A short roller chain drives the brush of a panel washer at the outer end of its head, and has to be covered against fingers and against hoses that drag past. Take the end plate's outer face as datum. The two sprocket axes are 114.3 mm apart, and up to 2 mm more once the motor has been slid back to tighten the chain; the chain reaches 25.5 mm from each axis and 22.9 mm out from the plate, and its runs leave 34 mm free between them. The plate is 6 mm thick and 70 mm high. It ends in a 35 mm radius round the brush's axis, and 35 mm beyond the motor's axis with corner radii of 4 mm below and 26 mm above. Right behind the plate, a cuff covers the top of the beam's end and stands 2.7 mm proud of the plate's outline, so hoses come off the beam at that height. It can be tapped where the chain leaves room. Keep within 40 mm of the plate. The chain needs regular checks with simple tools, and everything gets wet. 200 a year.

The case follows the plate's outline and laps 5 mm over its edge with 0.5 mm of play. The rim thus locates it on all sides, and a single M6 screw is enough to hold it. The screw goes through a 17 mm boss midway between the axes, where the runs leave more than 8 mm on either side. Its head is partly sunk in a 2.6 mm counterbore, so a hose has less to catch on.

Outside, the case stands 30 mm off the plate. With a 2.2 mm wall its roof is 27.8 mm out, 5 mm beyond the chain. Above the first 3 mm the sides lean in by 9 degrees and the outer edge has a 3 mm radius, so a hose slides off. The rim stands 2.7 mm proud of the plate, flush with the cuff behind it, so a hose that comes off the beam can't catch under it. At the chain's outermost plates this still leaves nearly 7 mm around it, and nearly 5 mm at the motor's end once the motor has been slid back by its full 2 mm.

At 200 a year a mould wouldn't pay. PA12 printed from powder gives boss, lap and slope in one tough piece that doesn't rust.

The model, in build123d:

```python
"""Chain case. z = 0 on the end plate's outer face; the rim laps the plate's edge."""

import math
from build123d import *

SENSOR_D = 18
CLEAR = {3: 3.4, 4: 4.5, 5: 5.5, 6: 6.6, 8: 8.2, 10: 10.5, 12: 12.5, SENSOR_D: 18.5}
CHAIN_PITCH = 9.525
MOTOR_U = -12 * CHAIN_PITCH
BEAM = 70
BEAM_ROUND = 26
BEAM_CORNER = 4
CASE_H = 35
CASE_WALL = 2.2
CASE_DRAFT = 9
CASE_LAP = 5
CASE_PLAY = 0.5
CASE_SINK = 2.6


def outline(*corners, plane=Plane.XY):
    """A polygon; a third number rounds that corner."""
    with BuildSketch(plane) as sketch:
        Polygon(*[corner[:2] for corner in corners], align=None)
        for x, y, radius in (corner for corner in corners if len(corner) > 2):
            fillet(sketch.vertices().sort_by_distance((x, y, 0))[0], radius)
    return sketch.sketch


def end_outline(grow=0, z=0):
    half, back = BEAM / 2 + grow, MOTOR_U - BEAM / 2 - grow
    with BuildSketch(Plane.XY.offset(z)) as sketch:
        add(outline((back, -half, BEAM_CORNER + max(grow, 0)), (0, -half), (0, half), (back, half, BEAM_ROUND + grow)))
        Circle(half)
    return sketch.sketch


top, skin = CASE_H - CASE_LAP, CASE_PLAY + CASE_WALL
taper = math.tan(math.radians(CASE_DRAFT))
with BuildPart() as case:
    loft([end_outline(skin, -CASE_LAP), end_outline(skin, 3), end_outline(skin - (top - 3) * taper, top)], ruled=True)
    fillet(case.edges().group_by(Axis.Z)[-1], 3)
    roof = top - CASE_WALL
    loft([end_outline(CASE_PLAY, -CASE_LAP), end_outline(CASE_PLAY, 3), end_outline(CASE_PLAY - (roof - 3) * taper, roof)], ruled=True, mode=Mode.SUBTRACT)
    with Locations((MOTOR_U / 2, 0, 0)):
        Cylinder(8.5, roof, align=(Align.CENTER, Align.CENTER, Align.MIN))
    with Locations((MOTOR_U / 2, 0, top)):
        CounterBoreHole(CLEAR[6] / 2, 6.5, CASE_SINK)

result = case.part
```
